A 1.7 kg servo rotor turns at up to 6,000 rpm and needs metal at both ends that a balancer can drill away; its centre of mass may start 0.03 mm off the axis, so each end must correct about 25 g mm. The part sits on a 28 mm ground shaft seat against a laminated pack 50.5 mm across, whose 3 mm magnets lie on its outside and are slid on over the ring. At the tighter end, a circlip lies 3.25 mm from the pack and a fixed bore of 47 mm surrounds the ring; it must stay tight at 120 °C, and 40,000 are needed a year.

Steel beside the magnets would draw off some of their flux, so the ring is brass, which also drills cleanly. It is turned from tube, which wastes little metal on a part with so large a bore.

An outside of 45 mm turns 1 mm clear of the fixed bore and lets the magnets pass. At 2.5 mm thick it leaves 0.75 mm to the circlip. A flat-ended 5 mm cutter going 2 mm deep at 19 mm radius removes about 0.33 g, or 6.3 g mm. Five such holes side by side correct about 28 g mm, which is enough.

The bore is 27.96 mm, a press fit of 0.04 mm. Brass outgrows steel by about 0.025 mm on this diameter when heated by 100 K, so some grip remains when hot. Chamfers of 0.4 mm at both ends of the bore start it on the shaft either way round.

CAD program (build123d, mm):

```python
"""Balance ring."""

from build123d import *

SEAT_D = 28
PRESS_FIT = 0.04
BALANCE_D, BALANCE_T, BALANCE_LEAD = 45, 2.5, 0.4


def figure(corners, plane=Plane.XY):
    """A face through corners (u, v), or (u, v, radius) where they are rounded."""
    with BuildSketch(plane) as sketch:
        Polygon(*[c[:2] for c in corners], align=None)
        for u, v, radius in (c for c in corners if len(c) == 3):
            fillet(sketch.vertices().sort_by_distance((u, v, 0))[0], radius)
    return sketch.sketch


def half_section(*corners):
    """The half section (radius, z) of a round feature."""
    return figure(corners, Plane.XZ)


def sleeve(bore, outside, start, end, lead=0):
    """The half section of a ring; lead chamfers both mouths of its bore."""
    inside = [(bore / 2 + lead, end), (bore / 2, end - lead), (bore / 2, start + lead), (bore / 2 + lead, start)] if lead else [(bore / 2, end), (bore / 2, start)]
    return half_section((outside / 2, start), (outside / 2, end), *inside)


bore = SEAT_D - PRESS_FIT
outside = BALANCE_D
length = BALANCE_T
lead = BALANCE_LEAD

with BuildPart() as ring:
    revolve(sleeve(bore, outside, 0, length, lead), Axis.Z)

result = ring.part
```
